A fan at the rear left of a power supply blows forward. Beside it the case is open to the rear, where a socket enters. Design the piece that stops air from running back there.

- Datum: x forward from the front panel, y right of centre, z up from the underside (mm).
- Fan: right side y -0.1, from x -306.2 to -250.2, height 40. Five leads of 1.2 come out of that side at x -263 to -255, z 20.
- Board: top z 6.6, left edge y 1.7 beside the fan. Floor top z 1.
- Under the board: a film on the floor, from y 1.2 to 38.5, turns up at x -295.4 to 0.2 below the board and shuts the gap there.
- Socket: reaches forward to x -297.
- Case: right wall inside y 40.28; top inside z 39.3, with a lip 1.0 thick right of y 37.
- Pressure: up to 900 Pa. Flame rating V-0.
- It comes in with the fan, from the left, after the board is fixed.
- 60,000 a year.

The piece is an L of 0.8 polycarbonate film, V0: one leg along the fan, one across the board. At 900 Pa the cross leg, about 40 x 32, carries only 1.2 N. Held at the fold alone, it bows back by nearly 3 at its free end and comes to lean on the socket, 1.2 behind it; that does no harm, and the film sees only 7 MPa. So stiff film will do and needs no mould. It is cut with a steel-rule die and folded hot.

The long leg is stuck to the fan's side, so the baffle arrives with the fan and needs no screws. The cross leg stands at x -295.4, just ahead of the socket, and ends 0.3 short of the right wall.

Its lower edge is 0.3 above the board, so it slides over the board without scraping. The long leg passes between fan and board and reaches down to 0.2 above the floor. The top edge has 0.2 to the cover and a notch for the lip. A slot 14 x 3, open to the front, lets the five leads out.

The model, in CadQuery:

```python
"""Baffle. Stiff black film along the fan and across the board, so that no air runs back to the intake."""

import cadquery as cq

WIDTH, HEIGHT = 82.55, 40.1
SIDE = WIDTH / 2
REAR = -307
BASE_T = 1.0
SKIN_T = 0.8
UNDER = HEIGHT - SKIN_T  # underside of the cover
LIP_Y = 37
LEAF_Y = SIDE - BASE_T  # inside of the right wall
FAN = 40
FAN_L = 56
FAN_Y = -20.1
FAN_Z = HEIGHT / 2
FAN_X = REAR + SKIN_T
BAFFLE_X, BAFFLE_T = -295.4, 0.8  # it shuts the case off just ahead of the host's socket
BOARD_Z = 5
BOARD_T = 1.6
DECK = BOARD_Z + BOARD_T


def block(xs, ys, zs):
    """A box between two values on each axis."""
    size = [abs(b - a) for a, b in (xs, ys, zs)]
    return cq.Workplane("XY", origin=(min(xs), min(ys), min(zs))).box(*size, centered=False)


t, outlet, top = BAFFLE_T, FAN_X + FAN_L, UNDER - 0.2
side = FAN_Y + FAN / 2 + t / 2
bottom, end = DECK + 0.3, LEAF_Y - 0.3

# a bent strip of sheet, inside radius t
baffle = (
    cq.Workplane("XY", origin=(0, 0, bottom))
    .moveTo(outlet, side - t / 2)
    .lineTo(BAFFLE_X + 1.5 * t, side - t / 2)
    .tangentArcPoint((BAFFLE_X - t / 2, side + 1.5 * t), relative=False)
    .lineTo(BAFFLE_X - t / 2, end)
    .lineTo(BAFFLE_X + t / 2, end)
    .lineTo(BAFFLE_X + t / 2, side + 1.5 * t)
    .tangentArcPoint((BAFFLE_X + 1.5 * t, side + t / 2), relative=False)
    .lineTo(outlet, side + t / 2)
    .close()
    .extrude(top - bottom)
)
baffle = baffle.union(block((BAFFLE_X + 2, outlet), (side - t / 2, side + t / 2), (BASE_T + 0.2, DECK + 1)))
baffle = baffle.cut(block((REAR, outlet), (LIP_Y - 0.4, SIDE), (top - 2, top)))
# the fan's leads
baffle = baffle.cut(block((outlet - 14, outlet), (side - t / 2, side + t / 2), (FAN_Z - 1.5, FAN_Z + 1.5)))

result = baffle
```
